Design the wrist housing of a robot arm that carries 10 kg. Datum: pitch axis y, roll axis x forward, z up.

- It swings ±120° between fork cheeks 100 mm apart, relieved for a Ø98 nose. The fork's floor is 103 behind the axis.
- Far side: reducer output face at y −32, pilot Ø46, eight M4 on Ø30 and a 3 mm dowel between two of them. The reducer's Ø63 body ends at y −36.
- Near side, from y 48 inward: seal Ø50 × 7, then a Ø47 × 7 bearing ending 16 deep. Leads enter through it.
- Front, x 68: adapter Ø98, spigot Ø70 × 3, twelve M3 on Ø82. Its 40 mm square motor reaches back to x −35.
- Underside, z −64: cover 88 × 56 centred at x −6, four M3 on 72 × 42.
- Lead clip: M5 at (7.7, 3, −38.2), facing down.

Peak torques: 43 N m pitch, 33 roll. IP54. 400 a year.

The housing has to hold a motor, a reducer seat and a bearing seat in one closed shell, so I cast it in A356. Sand moulds with two cores suit 400 a year: one core forms the motor room, the other the cup round the reducer.

The barrel is Ø92 and 96 wide, which leaves 2 mm to each cheek. The back is rounded and stays within about 95 mm of the pitch axis, clear of the fork's floor at 103.

Walls are about 5.5 mm, and over 4 mm where the back rounds over the end of the motor room. Toward that end, at x −76, the core draws in by about 2.5 mm more all round: without this its square edge would leave only about 3 mm, which is thin for a sand casting. A core that ended at x −70 would also leave over 4 mm, but would make the middle of the back 16 mm thick instead of 10, and so heavy a lump between thin walls tends to shrink porous. The web that takes the reducer's output is 7 mm, and the cup round the reducer is Ø69, 3 mm clear of its body all round. At 43 N m each output screw passes 43 / 0.015 / 8 = 360 N, which an M4 holds by friction.

The motor goes in through the Ø70 front bore. A 58 × 40 window below gives access to its plugs, with a 1 mm recess round it for a foam seal. Seats and bores are machined and masked when the rest is painted.

The part in build123d (millimetres):

```python
"""Wrist."""

import math
from bisect import bisect
from collections import namedtuple
from functools import cache
from itertools import accumulate
from build123d import *

SHOULDER_X, SHOULDER_Z = 73, 494  # axis 2 from axis 1 and the underside of the foot
ARM = 400  # axis 2 to axis 3
ELBOW_RISE = 48  # axis 3 to axis 4
FOREARM = 425  # axis 3 to axis 5, along axis 4
FORWARD = 130
BACKWARD = 77
DOWN = 58
UP = 185
OVERRUN = 0.5
ORIGIN = Location()
X, Y, Z = Vector(1, 0, 0), Vector(0, 1, 0), Vector(0, 0, 1)
FLIP = Rot(180, 0, 0)
STOCK = 2  # on cast faces that are machined
DRAFT = math.tan(math.radians(1.5))
WALL = 7  # castings
GASKET = 1
LEAD, PILOT_LEAD = 0.5, 0.3  # lead-in chamfers; those of the gears' short output pilots
PITCH_OF = {3: 0.5, 4: 0.7, 5: 0.8, 6: 1, 8: 1.25, 10: 1.5, 12: 1.75, 16: 1.5}
CLEAR = {3: 3.4, 4: 4.5, 5: 5.5, 6: 6.6, 8: 9, 12: 13.5}
HEAD = {3: (5.5, 2.5), 4: (7, 3), 5: (8.5, 4), 6: (10, 5), 8: (13, 6), 10: (16, 8), 12: (18, 10)}  # ISO 4762: head, key
Gear = namedtuple("Gear", "size ratio rated flange bolts body out out_z out_bolts shaft shaft_z bore in_end in_bolts grams")
GEARS = {1: Gear(32, 80, 153, (147, 0, 11), (132, 12, 5), (115, -32.5, 21), 97, 25, (72, 12, 5), 44, -39.5, 36, 54, (45, 6, 4), 3500),
         2: Gear(32, 100, 178, (138, -12, 0), (125, 12, 6), (113, -14, 36), 84, 40, (60, 8, 8), 15, -40, 0, 0, None, 3200),
         3: Gear(25, 100, 87, (107, -10, 0), (96, 12, 5), (86, -12, 30), 66, 34, (46, 8, 6), 14, -38, 0, 0, None, 1500),
         4: Gear(20, 80, 34, (95, 0, 8), (84, 12, 3), (74, -25.5, 15), 62, 19, (46, 8, 4), 26, -31.5, 21, 34, (27.5, 6, 3), 1150),
         5: Gear(17, 80, 22, (79, -8, 0), (71, 12, 3), (63, -8, 22), 46, 26, (30, 8, 4), 10, -22, 0, 0, None, 680),
         6: Gear(20, 50, 25, (93, 0, 7), (82, 12, 3), (72, -2, 19), 62, 20, (52, 8, 3), 18, 0, 8, 0, None, 700)}
DOWELS, DOWEL_LONG = {1: 5, 2: 6, 3: 5, 4: 4, 5: 3, 6: 3}, 10  # pressed into each link, they clock it in a radial slot of the gear's output
Journal = namedtuple("Journal", "flange thick bolts pilot seal bearing bore")
JOURNALS = {2: Journal(104, 6, (94, 6, 5), 84, (65, 80, 8), (60, 78, 10), 48),
            3: Journal(90, 5, (81, 6, 4), 72, (55, 68, 8), (50, 65, 7), 40),
            5: Journal(70, 4, (62, 6, 3), 54, (38, 50, 7), (35, 47, 7), 27)}
Fork = namedtuple("Fork", "side gap seat rim web")
FORKS = {2: Fork(58, 60, 72, 92, 12), 3: Fork(60, 62, 74, 92, 10), 5: Fork(48, 50, 58, 58, 7)}
BEARING_FIT = 0.02
BEARING_FLOAT = 1.5
Stop = namedtuple("Stop", "radius angle wide tongue deep buffer")  # buffer: long, wide, thick
STOPS = {2: Stop(64, 200, 20, 18, 19, (16, 12, 15)), 3: Stop(54, 142, 15, 14, 15, (12, 7, 10))}
STOP_PLAY = 2
DECK_Z = 225
SEAM_X = 100
FORK_X = 322
WRIST_X, WRIST_BARREL_R, ADAPTER_D, ADAPTER_THICK, ADAPTER_SPIGOT = 68, 46, 98, 10, (70, 3)
WRIST_ROWS = [(70, 0, 49, -49, 49, 2), (61, 0, 48.5, -51.5, 48.5, 2.1), (53, 0, 46.5, -54.5, 45, 2.4), (43, 0, 45.5, -57.5, 43.5, 2.8),
              (26, 0, 45, -61, 43.5, 3.4), (2, 0, 45, -63, 44, 3.8), (-24, 0, 45, -64, 43.5, 3.8),
              (-48, 0, 44.5, -64, 40, 3.7), (-66, 0, 42, -62, 33, 3.4), (-77, 0, 37, -55, 23, 3), (-83, 0, 28, -44, 10, 2.6), (-86, 0, 14, -30, -5, 2.2)]
WRIST_DRAW_IN = 3  # so much more wall all round at x -77, 1 behind the end of the motor room, where the outside rounds over
HATCH_X = -6
HATCH_Z = -64
HATCH = (88, 56)
HATCH_SCREWS = (72, 42)
WITNESS = 2
CLIP_BAND = 0.8
CLIP_LINER = 1.5
CLIP_REACH = 7.5
CLIP_BOSS = 13
BASE_RUN = -62
TRUNK_Z = 129
TURRET_RUN = 97
ARM_RUN = 96
FORE_BACK_Z = 8
RECESSES = {"Panel": (100, 146, 10), "Door": (93, 47, 6.5), "Hatch": (65, 47, 11.5), "User plate": (38, 32, 5)}  # for the gaskets under plates


def facing(way, x, y, z):
    """A place whose z looks along way."""
    return Plane((x, y, z), x_dir=Y if abs(way.X) > 0.9 else X, z_dir=way).location


def ring(place, circle, count, start=0):
    return [place * Rot(0, 0, start + 360 * k / count) * Pos(circle / 2, 0, 0) for k in range(count)]


def grid(place, wide, high):
    return [place * Pos(i * wide / 2, j * high / 2, 0) for i in (-1, 1) for j in (-1, 1)]


def bolt_ring(place, bolts):
    return ring(place, *bolts[:2], 180 / bolts[1])


OUTER_AT = {2: (SHOULDER_X, SHOULDER_Z), 3: (ARM, 0), 5: (FOREARM, 0)}
INNER_AT = {2: (0, 0), 3: (0, -ELBOW_RISE), 5: (0, 0)}


def cheek(n, side, y):
    """On axis n in the forked link, looking out on that side."""
    return facing(Y * side, OUTER_AT[n][0], side * y, OUTER_AT[n][1])


def barrel(n, side, y):
    """On axis n in the link between the cheeks, looking out on that side."""
    return facing(Y * side, INNER_AT[n][0], side * y, INNER_AT[n][1])


def out_y(n):
    return FORKS[n].seat - GEARS[n].out_z


GEAR_4_X = SEAM_X + 1 + STOCK - GEARS[4].out_z
GEAR_AT = {1: Pos(0, 0, DECK_Z), 4: facing(X, GEAR_4_X, 0, 0), 6: facing(X, WRIST_X + ADAPTER_THICK, 0, 0),
           **{n: cheek(n, 1, -f.seat) for n, f in FORKS.items()}}
OUTPUT_AT = {**GEAR_AT, **{n: barrel(n, 1, -f.seat) for n, f in FORKS.items()}}


def dowel_at(n):
    """In the link that gear n moves, between two of the output's screws."""
    return OUTPUT_AT[n] * Pos(GEARS[n].out_bolts[0] / 2, 0, GEARS[n].out_z) * FLIP


def dog_long(n):
    return STOPS[n].tongue + 2 * STOPS[n].buffer[0]


def nose_angle(n):
    """From the dog's middle to that of a buffer's nose, which is as round as the end of the groove."""
    s = STOPS[n]
    return math.degrees(math.asin((dog_long(n) / 2 - s.wide / 2 - STOP_PLAY) / s.radius))


def stop_arc(n):
    """The ends of the stop's groove: angles about the axis, from the barrel's x."""
    s, margin = STOPS[n], OVERRUN + nose_angle(n)
    low, high = {2: (90 - FORWARD, 90 + BACKWARD), 3: (-90 - DOWN, UP - 90)}[n]
    return low - s.angle - margin, high - s.angle + margin


def clip_rise(bore):
    return bore / 2 + CLIP_LINER + CLIP_BAND


def clip_seat(name):
    """Where a clip's screw goes in."""
    _, bore, place = CLIPS[name]
    return place * Pos(bore / 2 + CLIP_REACH, 0, -clip_rise(bore))


FORE_RUN = FORKS[5].rim + clip_rise(12)
CLIPS = {"Base": ("base", 20, facing(-Z, BASE_RUN, 42, TRUNK_Z) * Rot(0, 0, 180)), "Turret": ("turret", 20, facing(Y, SHOULDER_X, TURRET_RUN, 410)),
         "Upper arm": ("upper arm", 18, facing(Y, 234, ARM_RUN, 0) * Rot(0, 0, 90)),
         "Forearm": ("forearm", 12, facing(Y, FORK_X - 4, FORE_RUN, FORE_BACK_Z) * Rot(0, 0, 90)),
         "Wrist": ("wrist", 7, facing(-Z, 3, 13, -44) * Rot(0, 0, 65))}
HATCH_AT = facing(-Z, HATCH_X, 0, HATCH_Z)


def rod(place, d, low, high, taper=0):
    plane = Plane(place * Pos(0, 0, low))
    return Solid.make_cone(d / 2, d / 2 - taper * (high - low), high - low, plane) if taper else Solid.make_cylinder(d / 2, high - low, plane)


def block(place, wide, high, low, top, r=0):
    face = Face.make_rect(wide, high)
    return Solid.extrude(face.fillet_2d(r, face.vertices()) if r else face, Z * (top - low)).moved(place * Pos(0, 0, low))


def turned(profile, place=ORIGIN):
    """A solid of revolution about z through (diameter, z)."""
    return Solid.revolve(Face(Wire.make_polygon([(d / 2, 0, z) for d, z in profile])), 360, Axis.Z).moved(place)


def within(x=(-999, 999), y=(-999, 999), z=(-999, 999)):
    return Solid.make_box(x[1] - x[0], y[1] - y[0], z[1] - z[0], Plane((x[0], y[0], z[0])))


def section(place, half, low, top, n, draft=0):
    """A rounded outline in the place's x and y: +-half wide, low to top. n: 2 an ellipse, 5 nearly square. It leans in from x = 0 by draft."""
    middle, high, edges = (low + top) / 2, (top - low) / 2, []
    turns = [k * math.pi / 400 for k in range(401)]
    out = [math.sin(t) ** (2 / n) if 0 < k < 400 else 0 for k, t in enumerate(turns)]
    for side in (1, -1):
        fine = [Vector(side * half * r, middle + side * (high - draft * half * r) * math.copysign(abs(math.cos(t)) ** (2 / n), math.cos(t)), 0)
                for t, r in zip(turns, out)]
        run = [0, *accumulate((b - a).length for a, b in zip(fine, fine[1:]))]
        spots = [(bisect(run, s := run[-1] * k / 18) - 1, s) for k in range(1, 18)]
        points = [fine[0], *(fine[i] + (fine[i + 1] - fine[i]) * ((s - run[i]) / (run[i + 1] - run[i])) for i, s in spots), fine[-1]]
        ways = [Vector(side * way, -side * draft, 0).normalized() * (run[-1] / 18) for way in (1, -1)]
        edges.append(Edge.make_spline(points, ways, parameters=list(range(19)), scale=False))
    return Wire(edges).moved(place)


def trunk(rows, wall=0):
    """A link lofted along x through its rows, or with wall the room in it."""
    return Solid.make_loft([section(Pos(x, 0, 0) * Rot(0, tilt, 0) * facing(X, 0, 0, 0), half - wall, low + wall, top - wall, n, DRAFT * min(n - 2, 1))
                            for x, tilt, half, low, top, n in rows])


Cut = namedtuple("Cut", "kind what places size depth over cored lead", defaults=(0, 0, 0, 0))  # over: stock above the mouth; cored: diameter left by the core


def faced(what, place, wide, high, over=STOCK):
    return Cut("face", what, [place], (wide, high, 0), 0, over)


def pocket(what, place, wide, high, r, over=STOCK, depth=0):
    return Cut("pocket", what, [place], (wide, high, r), depth, over)


def recess(name, place):
    return pocket("recess of the gasket", place, *RECESSES[name], 0, GASKET)


def seat(what, places, d, over=STOCK, cored=0, depth=0):
    return Cut("seat", what, places, d, depth, over, cored)


def fit(what, place, d, depth, cored=0, lead=LEAD):
    return Cut("fit", what, [place], d, depth, 0, cored, lead)


def output_cuts(n, place, cored=0):
    """The pilot that centres a link on its gear's output, and the dowel that clocks it."""
    return [fit("pilot of the gear's output", place, GEARS[n].out, STOCK, cored, PILOT_LEAD), reamed("dowel", [dowel_at(n)], DOWELS[n], DOWEL_LONG / 2 + 0.5)]


def witness(place):
    return Cut("blind", "zero mark", [place], WITNESS, 0.6)


def drilled(what, places, d, depth, over=0):
    return Cut("drill", what, places, d, depth, over)


def reamed(what, places, d, depth):
    return Cut("ream", what, places, d, depth)


def tapped(what, places, m, depth, over=0):
    return Cut("tap", what, places, m, depth, over)


def swept(cut):
    """What one place of a cut takes away."""
    top = cut.over + 1 if cut.over else 0.5
    if cut.kind in ("face", "pocket"):
        return block(ORIGIN, *cut.size[:2], -cut.depth, top, cut.size[2])
    if cut.kind == "ring":
        return turned([(cut.cored, -cut.depth), (cut.size, -cut.depth), (cut.size, top), (cut.cored, top)])
    if cut.kind == "groove":
        r, start, end, wide = cut.size
        with BuildSketch() as groove:
            SlotArc(Edge.make_circle(r, start_angle=start, end_angle=end), wide)
        return Solid.extrude(groove.face(), Z * (cut.depth + top)).moved(Pos(0, 0, -cut.depth))
    if cut.kind == "tap":
        core, end = cut.size - PITCH_OF[cut.size], -cut.depth - 2 * PITCH_OF[cut.size]
        return turned([(0, top), (cut.size, top), (cut.size, -cut.depth), (core, -cut.depth), (core, end), (0, end)])
    if cut.kind == "blind":
        return turned([(0, top), (cut.size, top), (cut.size, -cut.depth), (0, -cut.depth - 0.3 * cut.size)])
    mouth = [(cut.size + 2 * cut.lead, 0), (cut.size, -cut.lead)] if cut.lead else []
    return turned([(0, top), (cut.size + 2 * cut.lead, top), *mouth, (cut.size, -cut.depth), (0, -cut.depth)])


def machine(cuts):
    """Takes the cuts out of the part that is being built: faces and bores first, then all holes at once."""
    for holes in (False, True):
        tools = [tool.moved(p) for cut in cuts if (cut.kind in ("drill", "blind", "tap", "ream")) == holes for tool in [swept(cut)] for p in cut.places]
        if tools:
            add(tools, mode=Mode.SUBTRACT)


def bearing_floor(n):
    """Its depth below the barrel's side."""
    return JOURNALS[n].seal[2] + LEAD + BEARING_FLOAT + JOURNALS[n].bearing[2]


def barrel_cuts(n):
    """The far web takes the gear's output, the near wall the seal and the bearing."""
    f, g, j = FORKS[n], GEARS[n], JOURNALS[n]
    web, near = barrel(n, 1, f.web - out_y(n)), barrel(n, 1, f.side)
    groove = [Cut("groove", "stop groove", [near], (s.radius, *stop_arc(n), s.wide + 2 * STOP_PLAY), s.deep)] if (s := STOPS.get(n)) else []
    return [*output_cuts(n, barrel(n, -1, out_y(n) + STOCK)), fit("seal bore", near, j.seal[1], j.seal[2], j.bearing[1] - 6),
            fit("bearing bore", near * Pos(0, 0, -j.seal[2]), j.bearing[1] - BEARING_FIT, bearing_floor(n) - j.seal[2], j.bearing[1] - 6),
            seat("shoulder of the bearing", [near * Pos(0, 0, -j.seal[2])], j.bearing[1] - 2, 0, j.bearing[1] - 6, j.bearing[2] + 8),
            seat("seat of the output screws", [web], g.out_bolts[0] + HEAD[g.out_bolts[2]][0] + 2),
            drilled("output screws", bolt_ring(barrel(n, -1, out_y(n)), g.out_bolts), CLEAR[g.out_bolts[2]], f.web + 1), *groove]


def barrel_bosses(n, cup):
    """What stands in a barrel's room: the cup round the gear, the boss round the bearing, the wall under the stop's groove."""
    f, j = FORKS[n], JOURNALS[n]
    wall = [rod(barrel(n, 1, f.side), 2 * s.radius + s.wide + 14, -s.deep - 5, 20)] if (s := STOPS.get(n)) else []
    return [rod(barrel(n, -1, out_y(n)), cup, -f.web - STOCK, 60), rod(barrel(n, 1, f.side), j.seal[1] + 13, -bearing_floor(n) - 3, 20), *wall]


def barrel_cores(n, cup):
    return [rod(barrel(n, -1, 0), cup, out_y(n) + STOCK, FORKS[n].side + 1), rod(barrel(n, 1, 0), JOURNALS[n].bearing[1] - 6, 10, FORKS[n].side + 1)]


def lug_cuts(what, places):
    return [seat("seat of the " + what, places, CLIP_BOSS + 4), tapped(what, places, 5, 9.5)]


def clip_cuts(name):
    return lug_cuts("harness clip", [clip_seat(name)])


def wall_lug(place, wall_y):
    """Reaches from a side wall to a screw's seat."""
    end = (place.inverse() * Pos(0, wall_y - place.position.Y, 0) * place).position
    with BuildSketch() as lug:
        SlotCenterPoint(end / 2, (0, 0), CLIP_BOSS)
    return Solid.extrude(lug.face(), Z * -15).moved(place * Pos(0, 0, STOCK))


def drum(n, r):
    """A joint's barrel, drafted and with rounded edges."""
    half = FORKS[n].side
    edge = 2 * (r - half * DRAFT)
    with BuildPart() as part:
        add(turned([(0, -half), (edge, -half), (2 * r, 0), (edge, half), (0, half)], barrel(n, 1, 0)))
        fillet([e for e in part.edges().filter_by(GeomType.CIRCLE) if abs(e.arc_center.Y) > 1], 2)
    return part.part


WRIST_NOSE = facing(X, WRIST_X, 0, 0)
HATCH_WINDOW, WRIST_MARK_Y = (HATCH_SCREWS[0] - 14, HATCH_SCREWS[1] - 2), FORKS[5].side - 6
WRIST_CUTS = [faced("nose", WRIST_NOSE, ADAPTER_D + 10, ADAPTER_D + 10),
              fit("bore of the motor adapter", WRIST_NOSE, ADAPTER_SPIGOT[0], 13, ADAPTER_SPIGOT[0] - 6),
              tapped("gear flange", bolt_ring(WRIST_NOSE, GEARS[6].bolts), 3, 13), *barrel_cuts(5), faced("hatch", HATCH_AT, HATCH[0] + 20, HATCH[1] + 20),
              recess("Hatch", HATCH_AT), tapped("hatch", grid(HATCH_AT, *HATCH_SCREWS), 3, 7), *clip_cuts("Wrist"),
              witness(facing(Z, 0, WRIST_MARK_Y, WRIST_BARREL_R - WRIST_MARK_Y * DRAFT))]


@cache
def wrist_outside():
    with BuildPart() as wrist:
        add(trunk(WRIST_ROWS))
        add(drum(5, WRIST_BARREL_R))
        add(block(HATCH_AT, HATCH[0] + 2, HATCH[1] + 2, -16, STOCK, 9))
    return wrist.part


@cache
def wrist_cores():
    cup, (x, tilt, half, low, top, n) = GEARS[5].body[0] + 6, WRIST_ROWS[-3]
    rows = [*WRIST_ROWS[:-3], (x, tilt, half - WRIST_DRAW_IN, low + WRIST_DRAW_IN, top - WRIST_DRAW_IN, n)]
    with BuildPart() as room:
        add(trunk(rows, WALL - 1.5) & within(x=(WRIST_ROWS[-3][0] + 1, WRIST_X - 12)))
        add([*barrel_bosses(5, cup + 11), *(rod(p, 10, -12, 0) for p in grid(HATCH_AT, *HATCH_SCREWS)), wall_lug(clip_seat("Wrist"), 4 - out_y(5))],
            mode=Mode.SUBTRACT)
        add([rod(WRIST_NOSE, ADAPTER_SPIGOT[0] - 6, -14, STOCK + 1), block(HATCH_AT, *HATCH_WINDOW, -16, STOCK + 1, 8), barrel_cores(5, cup)[1]])
    return [room.part, barrel_cores(5, cup)[0]]


with BuildPart() as wrist:
    add(wrist_outside())
    for core in wrist_cores():
        add(core, mode=Mode.SUBTRACT)
    machine(WRIST_CUTS)

result = wrist.part
```
